- Shuts off the front end of a robot's hollow arm, so dirt can't reach the brush motor inside.
- Datum: the arm's pivot axis and centre plane. y runs forward along the arm, z up from the pivot, x to the left.
- Arm: aluminium channel, open below, 43.4 wide inside. Its back's inner face is at z 32.5, with 2 inside radii; the cheeks end at z -14.
- End flange: rear face at y 445.3.
- Motor: 42 across, axis at z 10, terminals ending at y 371.5. It slides in from the front.
- Cable: 7 thick, at x -7, z 19, through a rubber grommet made for a 20 hole in a 1.5 panel. Its 19 mm plug must pass the bare hole.
- A cable clip ends at y 295.
- Keep it light: the arm overhangs the front wheels.
- 200 a year.

Two openings need closing, under the motor and behind it, so one L-shaped sheet does both with a single bend. It is 1.5 mm 5052 aluminium, which welds to the arm, folds without cracking and suits the grommet's groove.

The floor lies flush with the cheeks' edges at z -14. Its upper face is then 1.5 mm below the motor. It can be welded in for good, because the motor comes from the front.

The upright part stands at y 342, 28 mm behind the terminals, which leaves room for the cable's cores to part. It is also well clear of the clip. Its 20 mm hole lets the plug through before the grommet goes in.

The sheet is 43.2 mm wide, 0.1 mm clear of each cheek, and stops 0.1 mm under the arm's back. Its top corners are rounded to 2 mm to follow the arm's bends. These gaps are small enough to weld dust-tight.

The part in build123d (millimetres):

```python
"""Arm floor. Shuts the arm under and behind the brush motor

The origin lies on the arm's pivot axis. Forward is -y here, so the brief's y values are negative.
"""

from build123d import *

THIN, LIGHT, HEAVY, PLATE = 0.91, 1.52, 1.9, 2.66  # steel gauges 20, 16, 14 and 12; aluminium's differ, so order this part by its thickness
BEND_R = 2
THIN_R, LIGHT_R, HEAVY_R, PLATE_R = (BEND_R + t for t in (THIN, LIGHT, HEAVY, PLATE))  # outside of a bend
SEAM = 0.2  # gap at a welded corner
ARM_L = 530
ARM_W = 46.4
ARM_TOP = 34
ARM_SLIM = 14
CABLE_X = -7
PARTITION_AT, GROMMET_Z, GROMMET = 342, 19, (20, 15, 25, 2)  # hole, bore, flange and its thickness; the arm's plug passes the hole
HEAD_BACK = 82
ARM_END = ARM_L - HEAD_BACK - PLATE


def seat(at, z_dir, x_dir=None):
    """A place whose z points along z_dir."""
    return Plane(at, x_dir=x_dir, z_dir=z_dir).location


def outline(*corners):
    """A face through corners (x, y) or (x, y, radius)."""
    if sum(a[0] * b[1] - b[0] * a[1] for a, b in zip(corners, corners[1:] + corners[:1])) < 0:
        corners = corners[::-1]
    with BuildSketch() as face:
        Polygon(*[c[:2] for c in corners], align=None)
        for x, y, radius in (c for c in corners if len(c) > 2):
            fillet(face.vertices().sort_by_distance((x, y, 0))[0], radius)
    return face.sketch


def fold(edge, start, end, t):
    """Adds a right-angle bend. edge lies on the sheet's outer face, x pointing off the sheet, z the way it folds;
    the bend runs from start to end along y. Gives the like plane for the flange beyond it."""
    section = Plane(edge.origin, edge.y_dir, edge.x_dir) * outline((start, 0), (end, 0), (end, t), (start, t))
    revolve(section, Axis(edge.origin + edge.z_dir * (t + BEND_R), -edge.y_dir), 90)
    return Plane(edge.origin + (edge.x_dir + edge.z_dir) * (t + BEND_R), edge.z_dir, -edge.x_dir)


def flange(plane, t, *corners):
    """Adds a flat of sheet on a plane."""
    extrude(plane * outline(*corners), t, dir=plane.z_dir)


def rect(x0, x1, y0, y1):
    return (x0, y0), (x1, y0), (x1, y1), (x0, y1)


GROMMET_SEAT = seat((CABLE_X, -PARTITION_AT, GROMMET_Z), (0, 1, 0))  # on the arm

half, bend, high = (ARM_W - SEAM) / 2 - LIGHT, LIGHT_R + PARTITION_AT, ARM_TOP + ARM_SLIM - LIGHT - LIGHT_R - SEAM / 2
with BuildPart() as floor:
    flange(Plane.XY.offset(-ARM_SLIM), LIGHT, *rect(-half, half, -ARM_END, -bend))
    partition = fold(Plane((0, -bend, -ARM_SLIM), (0, 1, 0), (0, 0, 1)), -half, half, LIGHT)
    flange(partition, LIGHT, (0, -half), (high, -half, BEND_R), (high, half, BEND_R), (0, half))
    with Locations(GROMMET_SEAT):
        Hole(GROMMET[0] / 2, LIGHT)

result = floor.part
```
